- Carries two radio modules at the top of an electronics rack, under the plastic hatch of a rescue buoy.
- Datum: the middle of an 88 x 94 mm hatchway, y forward.
- Modules, glued on top: a satellite receiver with compass, 36 x 36 x 12 mm, and a radio receiver, 34 x 16 x 7 mm.
- Below, four standoffs with M3 threads on a 66 x 72 mm pattern hold the circuit boards.
- Four bracket feet, 15 mm wide, carry the rack. Their M3 screws at (±20, ±56) pass through this part as well, and the feet end at y ±61.
- Leads of 3, 2 and 1.5 mm come up from the boards; the thinnest runs on to a status light in the hatch, at y 13.
- Headroom over the feet is about 19 mm in the middle.
- It must not disturb the compass or either antenna.
- Dry in normal use; 1,000 a year.

A compass and two antennas rule out steel, and a conducting plate would shade the radio. The load is two light modules, so a 2 mm ABS sheet is stiff enough, and a steel-rule die cuts it in one stroke.

The plate is 78 x 84 mm with 8 mm corners and has 3.2 mm holes over the standoffs. Two 15 mm wide strips run past it fore and aft to y ±61. Their ends are four ears that lie on the bracket feet, so the four screws that hold the rack clamp the tray too.

The satellite receiver sits at y -14 and the radio receiver at y 30, which leaves 18 mm between them. A 24 x 11 mm slot in that space brings the leads up beside both modules. With the 12 mm receiver on top, the stack stands 14 mm above the feet and clears the hatch.

The model, in build123d:

```python
"""Antenna tray."""

from build123d import *

BAY_Z = 753
LED_Z = 766  # status light in the hatch, over the middle of the cable slot
BOARD = (78, 84)
BOARD_R = 8
BOARD_PITCH = (66, 72)
TRAY_T = 2
HANGER_FOOT = (15, 61)
HANGER_SCREW = (20, 56)
SIDES = (1, -1)  # starboard, port


def pair(place, pitch):
    return [place * Pos(side * pitch / 2, 0) for side in SIDES]


HANGER_POINTS = [(sx * HANGER_SCREW[0], sy * HANGER_SCREW[1]) for sy in SIDES for sx in SIDES]
BOARD_POINTS = [(sx * BOARD_PITCH[0] / 2, sy * BOARD_PITCH[1] / 2) for sx in SIDES for sy in SIDES]


def board(thick):
    with BuildPart() as plate:
        with BuildSketch():
            RectangleRounded(*BOARD, BOARD_R)
            with Locations(*BOARD_POINTS):
                Circle(1.6, mode=Mode.SUBTRACT)
        extrude(amount=thick)
    return plate.part


TRAY_SLOT = (24, 11, LED_Z - BAY_Z)

with BuildPart() as tray:
    add(board(TRAY_T))
    with BuildSketch():  # four ears lie on the hangers' feet
        with Locations(*pair(Pos(), 2 * HANGER_SCREW[0])):
            RectangleRounded(HANGER_FOOT[0], 2 * HANGER_FOOT[1], 4)
        with Locations(*HANGER_POINTS):
            Circle(1.7, mode=Mode.SUBTRACT)
    extrude(amount=TRAY_T)
    with BuildSketch():
        with Locations((0, TRAY_SLOT[2])):
            SlotOverall(*TRAY_SLOT[:2])  # cable way
    extrude(amount=TRAY_T, mode=Mode.SUBTRACT)

result = tray.part
```
